Two arms tie together the upper and lower shafts on which a forklift's forks slide sideways, and they hold the barrel of the sideshift cylinder between them. Measured from the lower shaft, the upper one is 343 mm above, both 60 mm in diameter and to be locked against sliding, and the barrel's 34 mm spigot enters at 218 mm with a thrust of up to 13.8 kN square to the arm. A fork bar passes 28 mm ahead of the shaft line from 181 to 271 mm up, and the forks' hooks pass 22.5 mm ahead of it from 259 to 296 mm up. Crossbars stand 36 mm behind it from 83 to 153 and from 388 to 458 mm up. Along the shafts, 22 mm is free for the arm between a tilt cylinder's eye and the carriage's side plate. The arm's lower end swings 2° back and 4° ahead about the upper shaft; 200 a year.

The cylinder pushes the arm sideways, its weak direction, and that decides the shape. Between the shafts the moment is 13.8 × 218 × 125 / 343 = 1.1 kN·m. I use 20 mm S355 plate, laser-cut, with its holes bored.

Ahead, the fork bar leaves room for only 25 mm, and the forks' hooks above it for 18 mm. So the arm swells backward between the crossbars, to 87 mm wide at the cylinder. Less the 34 mm hole, 53 × 20² / 6 = 3,530 mm³ remains, and the stress is 310 MPa at full pressure, counting the ends as free to turn. A straight arm 49 mm wide would have 15 mm of metal left beside the hole and would yield.

With its rounding, the swelling starts 4 mm below the top of the lower crossbar, and it clears that edge by 5 mm when the arm swings back. Each shaft has an eye 90 mm high and 76 mm wide, with an M10 hole from its end for a set screw that locks the shaft.

CAD program (build123d, mm):

```python
"""Tilt arm, drawn flat: x points back from the shaft line, and y points up from 212 mm below the lower shaft."""

from build123d import *

SHAFT_D = 60
SHAFTS_Z = (212, 555)
EYE_R = 42
CROSS_H = 70
CROSS_Z = (295, 600)
ARM_T = 20
ARM_BACK = 62
SHIFT_Z = 430
SHIFT_SPIGOT = 34


def outline(*corners):
    """A face through corners (x, y), rounded where a radius follows."""
    turn = sum(a[0] * b[1] - b[0] * a[1] for a, b in zip(corners, corners[1:] + corners[:1]))
    with BuildSketch() as face:
        Polygon(*[c[:2] for c in (corners if turn > 0 else corners[::-1])], align=None)
        for c in corners:
            if len(c) > 2:
                fillet(face.vertices().sort_by_distance((c[0], c[1], 0))[0], c[2])
    return face.sketch


def boss(at, way, diameter, length, mode=Mode.ADD):
    with Locations(aim(at, way)):
        Cylinder(diameter / 2, length, align=(Align.CENTER, Align.CENTER, Align.MIN), mode=mode)


def bore(at, way, diameter, depth):
    boss(at, way, diameter, depth, Mode.SUBTRACT)


def holes(points, diameter):
    """Round holes in the open sketch."""
    with Locations(*points):
        Circle(diameter / 2, mode=Mode.SUBTRACT)


X, Y, Z = Vector(1, 0, 0), Vector(0, 1, 0), Vector(0, 0, 1)


def aim(at, way, across=None):
    """The place whose z axis points along way."""
    way = Vector(way)
    return Location(Plane(at, across or (X if abs(way.X) < 1e-6 else Z.cross(way)), way))


low, high = SHAFTS_Z
with BuildPart() as arm:
    with BuildSketch():
        belly = [(24, CROSS_Z[0] + CROSS_H + 5, 20), (ARM_BACK, SHIFT_Z - 25, 30), (ARM_BACK, high - 55, 40)]  # between the cross bars; it takes the sideshift cylinder's thrust
        add(outline((-25, low), (24, low), *belly, (24, high), (-18, high), (-18, SHIFT_Z + 42, 20), (-25, SHIFT_Z + 22, 20)))
        with Locations((0, low), (0, high)):
            SlotOverall(2 * EYE_R + 6, 2 * EYE_R - 8, rotation=90)
        holes([(0, low), (0, high)], SHAFT_D)
        holes([(0, SHIFT_Z)], SHIFT_SPIGOT)
    extrude(amount=ARM_T)
    bore((0, low, ARM_T / 2), -Y, 10, 2 * EYE_R)
    bore((0, high, ARM_T / 2), Y, 10, 2 * EYE_R)

result = arm.part
```
